Two kinds of sample chip share one pocket in a tray, and the longer kind needs 5 mm more at the back. A small finger-operated stop is wanted: in one position it backs the short chip, in the other it clears the long one.

Origin at the pivot, on the tray's top face; the chip lies toward −y (mm).
- Tray: 2.5 thick, with a 5.3 hole at the pivot; free space below behind y −4.5, and in front of that a plate 0.5 under the tray.
- Short chip: rear edge at y −14.5, standing 3 above the tray.
- Long chip: takes the room from x −21.5 to 10.5, back to y −9.5.
- Two pegs on the tray, 2.5 across and 2 high, at (4.25, 8) and (−9.05, 0.3), are there to limit the turn to 60°.
- A lid comes down to z 4.4 behind y 5.
- It must stay where it is put, and survive buffer splashes.
- 1,000 pieces a year.

A turning lever does it, in one moulding. Acetal slides well on the tray and isn't harmed by the buffer.

The nose is 6 mm wide and reaches 14.4 mm from the pivot, 0.1 mm short of the chip's edge. At 2.2 mm thick it meets the chip's side below its top. Turned by 60°, the nose clears the long chip's room by about 0.8 mm.

The lever continues 11 mm behind the pivot. This tail is also 6 mm wide and strikes the two pegs, which sets both positions. A thin rib on it, up to z 3.8, gives the finger a hold and stays 0.6 mm under the lid.

A 5 mm spigot passes through the tray and ends 1.2 mm below it. There an O-ring of 1.5 mm cord is squeezed to 1.2 mm by a washer and a screw in the spigot. The washer is 8 mm across, and so stays 0.5 mm clear of the plate under the tray. The O-ring's friction holds the lever.

CAD program (build123d, mm):

```python
"""Chip selector. Its nose is the rear stop of the short chip, and swings aside for the long one."""

import math
from build123d import *

WALL = 2.5
DRAFT = 0.6
SELECTOR_REACH = 14.4
SELECTOR_RING = 1.2
LOW = (Align.CENTER, Align.CENTER, Align.MIN)
CUT = Mode.SUBTRACT


def tan(degrees):
    return math.tan(math.radians(degrees))


def rect(x0, x1, y0, y1, radius=0, mode=Mode.ADD):
    with Locations(((x0 + x1) / 2, (y0 + y1) / 2)):
        if radius:
            RectangleRounded(abs(x1 - x0), abs(y1 - y0), radius, mode=mode)
        else:
            Rectangle(abs(x1 - x0), abs(y1 - y0), mode=mode)


def pad(x0, x1, y0, y1, start, end, draft=DRAFT, radius=0, plane=Plane.XY, mode=Mode.ADD):
    """A drafted rectangle that narrows from start to end."""
    with BuildSketch(plane.offset(start), mode=Mode.PRIVATE) as outline:
        rect(x0, x1, y0, y1, radius)
    extrude(outline.sketch, amount=end - start, taper=draft, mode=mode)


def pegs(spots, d, start, end, draft=0, plane=Plane.XY, mode=Mode.ADD):
    """Round bosses or holes, d across at start, that narrow toward end."""
    tip = d / 2 - abs(end - start) * tan(draft)
    way = plane.z_dir * math.copysign(1, end - start)
    with Locations(*[Plane(plane.from_local_coords((*spot, start)), plane.x_dir, way).location for spot in spots]):
        if draft:
            Cone(d / 2, tip, abs(end - start), align=LOW, mode=mode)
        else:
            Cylinder(d / 2, abs(end - start), align=LOW, mode=mode)


with BuildPart() as selector:
    with BuildSketch():
        rect(-3, 3, -SELECTOR_REACH, 11, 2.9)
        Circle(5)
    extrude(amount=2.2, taper=1)
    pad(-1, 1, 2, 10, 2.2, 3.8, 3, 0.9)
    pegs([(0, 0)], 5.4, 2.2, 3.8, 3)
    pegs([(0, 0)], 5, 0, -WALL - SELECTOR_RING, 0.5)
    pegs([(0, 0)], 1.8, -WALL - SELECTOR_RING, 2.6, 0.5, mode=CUT)

result = selector.part
```
